This part holds a wheel's gearmotor to the side of a sealed mower chassis and carries the outer end of its shaft. We build 40,000 a year, two per mower.

Distances run outward from the chassis seat, along the axle. The seat is flat, 63 mm across round a 54 mm passage, with four 4.2 mm screws on 40 × 66 mm and a 56 × 2 O-ring. The gearmotor is 52 mm across and has a 28 mm pilot, 2 mm high, and four M4 holes on a 44 mm circle. Their screws are driven from outside, each with a bonded seal under its head, 7 mm across and 1 mm thick. Its 12 mm shaft has a shoulder 44 mm beyond its face; that shoulder must lie at 68. Fit a 6001 bearing (12 × 28 × 8) and a 12 × 24 × 7 shaft seal. From 50 outward a rotating sleeve of 39 mm bore surrounds the part.

The wheel's middle is at 71. It brings 144 N down, 86 N sideways at 113 mm radius, and 8 N·m. Wet grass, IP55.

The shoulder at 68 puts the gearmotor's face at 24, so the carrier is a flanged barrel with a narrower nose. Bearing and seal must be in line with the gearbox, or the shaft is bent at every turn. Die-cast A380 gives the shape, and one set-up bores the face and all three seats.

The pilot and the bearing share one bore of 28.02 mm. In it the bearing's outer ring can float, so it doesn't pull against the gearbox's own bearings. It sits at 40 to 48, 27 mm from the wheel's middle. The seal is pressed in outside it and keeps it dry. Its seat is bored to 24 H8, because a 24 mm seal is itself made oversize for that bore; a seat of 23.9 mm would be 0.1 mm too tight.

The nose is 35 mm across at its end, at 58, which leaves about 2 mm to the rotating sleeve's mouth; the two overlap by 8 mm and keep grass off the seal. The flange is 64 × 80 × 4 mm, with the O-ring's groove in its face.

The part in CadQuery (millimetres):

```python
"""Motor carrier."""

import math
import cadquery as cq

DRAFT = 1
CAST_DRAFT = 2
CLEAR = 4.6
GEAR_SEAL = (4.5, 5.4, 7)
CARRIER_SCREWS = (40, 66)
CARRIER_FLANGE = (64, 80)
CARRIER_T = 4
GEAR_FACE = 24
GEAR_D = 52
GEAR_PCD = 44
NOSE_D = 35
NOSE_END = 58
AXLE_SEAL_Z = 49
BEARING_6001 = (12, 28, 8)
AXLE_SEAL = (12, 24, 7)
NOSE_BORE, BORE_STOCK, BEARING_PLAY, LEAD_IN = 18, 0.6, 0.02, 0.5
CARRIER_RING = (56, 2)


def slope(degrees):
    return math.tan(math.radians(degrees))


def turned(*profile):
    """A solid of revolution about z through points (r, z)."""
    return cq.Workplane("XZ").polyline(profile).close().revolve(360, (0, 0, 0), (0, 1, 0))


def ring_groove(size):
    """The groove of an O-ring (bore, cord) in a face at z = 0."""
    r, cord = sum(size) / 2, size[1]
    return turned((r - 0.68 * cord, -1), (r + 0.68 * cord, -1), (r + 0.65 * cord, 0.78 * cord), (r - 0.65 * cord, 0.78 * cord))


def carrier_seats():
    """What is bored in one set-up, as points (r, z) from the flange outward: the gearbox's face, one bore for its pilot and for the bearing, which floats in it, and the seal's seat."""
    seat, lip, ledge, floor = (BEARING_6001[1] + BEARING_PLAY) / 2, AXLE_SEAL[1] / 2, AXLE_SEAL_Z - LEAD_IN, AXLE_SEAL_Z + AXLE_SEAL[2]  # the seal's seat is H8; the seal itself is oversize
    return [(GEAR_D / 2 + 0.2, GEAR_FACE), (seat + LEAD_IN, GEAR_FACE), (seat, GEAR_FACE + LEAD_IN), (seat, ledge), (lip + LEAD_IN, ledge), (lip, AXLE_SEAL_Z), (lip, floor), (NOSE_BORE / 2 - 0.3, floor)]


def cast_carrier():
    """z = 0 lies on the chassis seat; z runs outward."""
    wall, end, face = GEAR_D / 2 + 0.3, GEAR_FACE + CARRIER_T, GEAR_FACE - BORE_STOCK / 2
    (seat, ledge), (lip, floor) = ((r - BORE_STOCK, z - BORE_STOCK / 2) for r, z in carrier_seats()[3::3])

    grow = CARRIER_T * slope(DRAFT)
    flange = cq.Sketch().rect(CARRIER_FLANGE[0] + 2 * grow, CARRIER_FLANGE[1] + 2 * grow).vertices().fillet(9 + grow)
    screw_holes = (
        cq.Workplane("XY", origin=(0, 0, -1))
        .rarray(*CARRIER_SCREWS, 2, 2)
        .circle(CLEAR / 2)
        .extrude(CARRIER_T + 2, taper=-CAST_DRAFT)
    )
    depth = CARRIER_T + 2
    gear_holes = (
        cq.Workplane("XY", origin=(0, 0, GEAR_FACE - 1))
        .polarArray(GEAR_PCD / 2, 45, 360, 4)
        .circle((GEAR_SEAL[0] - 0.3) / 2 + depth * slope(CAST_DRAFT))
        .extrude(depth, taper=CAST_DRAFT)  # narrowest under the seals' lips
    )
    return (
        cq.Workplane("XY")
        .placeSketch(flange)
        .extrude(CARRIER_T, taper=DRAFT)
        .union(turned((0, 1), (wall + 4.2, 1), (wall + 3.4, end), (NOSE_D / 2 + 0.6, end), (NOSE_D / 2, NOSE_END), (0, NOSE_END)))
        .cut(turned((0, -1), (wall + 1.9, -1), (wall + 0.45, 0.6), (wall, face), (seat + 0.3, face), (seat - 0.1, ledge), (lip + 0.15, ledge), (lip, floor),
                    (NOSE_BORE / 2, floor), (NOSE_BORE / 2 - 0.1, NOSE_END + 1), (0, NOSE_END + 1)))
        .cut(ring_groove(CARRIER_RING))
        .cut(screw_holes)
        .cut(gear_holes)
    )


seats = carrier_seats()
result = cast_carrier().cut(turned((0, GEAR_FACE - 1), (seats[0][0], GEAR_FACE - 1), *seats, (0, seats[-1][1])))
```
